A slip clutch on a robot's motor shaft clamps a wheel between two friction linings with a 150 N wave spring, and hard washers must turn with the shaft while they spread that force. Measured from the shaft's axis, the shaft has a radius of 14.98 mm with two flats 14 mm out, the linings reach from 15.15 to 19 mm, and the spring's outer edge is at 18.6 mm; each washer has 0.8 mm of length on the shaft. When the clutch slips, one washer passes 1 N m to the shaft, and at three washers a joint and three such joints an arm, 9,000 are needed a year.

The washer must not turn on the shaft, or the slip would move to an undefined pair of faces. Its 30.2 mm hole therefore has two flats, 28.15 mm apart, which slide over the shaft's 28 mm with 0.15 mm of play. At 1 N m the flats' ends carry about 1,000 / (2 × 5.3) = 94 N each.

I cut it by laser from 0.8 mm stainless spring steel 301. The sheet comes hard and flat, so it needs no hardening that could warp it, and no plating that would rub off onto the linings. Tumbling takes off the burr, which would otherwise score them. The outside is 38 mm, the same as the linings, so their whole face is backed.

The part in build123d (millimetres):

```python
"""Large thrust washer."""

from build123d import *

SHOULDER_OFFSET = 146  # J1 to the upper arm's centre line


class Large:
    """J1 to J3, round a strain wave reducer of size 25."""
    name = "Large"
    rated, peak, speed = 120, 200, 180  # N m, N m, degrees a second
    end_r, belly_r = 58.5, 59.7  # skin: at both couplings, and at z = 0
    mouth_z, top_z = -62.5, 78
    seam_z = (0, 35, 63)  # the cap's edge at the back, in the middle and over the branch
    collar_z = (21, 46, 67)  # upper edge of the cap's collar
    face_x, lip_h, spigot_r = 65, 4, 56.5  # coupling: its face, and the lip that centres a flange
    out_z, flange_t = face_x - SHOULDER_OFFSET, 10
    bolt, bolt_len, bolt_r, keyhole_d = 5, 20, 49.5, 12
    washer_d, washer_t = 11.5, 2  # hardened, captive on each coupling bolt: 9 kN of preload press the keyhole's edges with 146 MPa
    key, key_len = 3, 8
    dust_r, throat_r, neck_r = 57, 43.5, 42  # dust ring's seat; bore behind a face; an arm's neck
    gear_r, gear_bolt_r, gear_bolt, gear_bolt_len = 55, 51, 4, 35  # reducer, fixed side
    spline_r, spline_t, spline_bolt_r, spline_bolt_len, pad_r = 42.5, 10, 38.5, 30, 43.4  # reducer, output side, and its pad on the flange
    teeth_r, brim_z, plate_z, shoulder_z = 32, -38.5, -35.5, -31.5
    bearing_d, bearing_od, seal_od, rear_bearing_z = 35, 47, 42, -40.5  # 6807
    shaft_room, shaft_bore, cam_d, tail_d, tail_flats = 28, 25, 38, 30, 28
    clip_t, clip_groove_d = 1.5, 28.6  # DIN 471
    tube_d, tube_bore, hub_z = 22, 17, -84
    tube_bearing_d, tube_bearing_od = 20, 27  # 6704
    retainer_d, plate_hub_r, preload_newtons = 48.6, 27, 100  # rear bearing's ring groove and hub; front bearing's wave spring
    stator_d, stator_bore, stack_z, stack_h, winding_h = 85, 56, -25, 18, 5.5
    room_r, room_x = 55.5, 41  # the hollows under the cap and in the branch
    rebate_x, rebate_r = -0.7, 57.4  # takes the cap's lip; its axis is the slanted rim's
    post_r, post_angles, cap_post, deck_turn = 50.5, (45, 135, 225, 315), 35, 0  # posts and brake stand turned by deck_turn
    disc_r, ring_r, lever_y, pivot_x, bridge_w = 33, 34.5, 28.5, -43, 16  # brake
    # The ratchet is shimmed to slip at 2.0 N m, within 0.1; the spring's force is that for linings of friction 0.4. At the joint this is 202 N m without
    # the gear's loss, 1.8 times what the level, loaded arm asks, and 289 with it, under the 369 that the reducer bears in an emergency stop.
    clutch_r, friction_newtons, friction_free, wave_t = 19, 150, 7.3, 0.45
    code_r, sensor_r, board_r, notch_x, notch_w = 24, 18.5, 54.5, 41, 16  # encoder rings and boards
    # Sockets on the drive board, those of the cable tube's side first
    power_sockets, bus_sockets, motor_socket, brake_socket = ((16, -19), (34, -17)), ((10, 17), (32, 13)), (-17.5, -42.5), (17, 33)
    ports, thermistor_socket = "AB", (2, -32)  # of the fieldbus, at the two bus sockets
    tabs = (27, 13)  # heights of the tie bracket; the first adds to the length of wire that twists
    tails = ((56, 54, 52), (40, 40, 38))  # free wire from each tie to the power, bus and camera plugs
    motor_leads, through_amps = (82, "AWG16 PTFE", 11), 12


THRUST_T = 0.8
UP = (Align.CENTER, Align.CENTER, Align.MIN)
CUT = Mode.SUBTRACT
j = Large

with BuildPart() as part:
    Cylinder(j.clutch_r, THRUST_T, align=UP)
    with BuildSketch():
        Circle(j.tail_d / 2 + 0.1)
        Rectangle(j.tail_flats + 0.15, 2 * j.tail_d, mode=Mode.INTERSECT)
    extrude(amount=THRUST_T, mode=CUT)

result = part.part
```
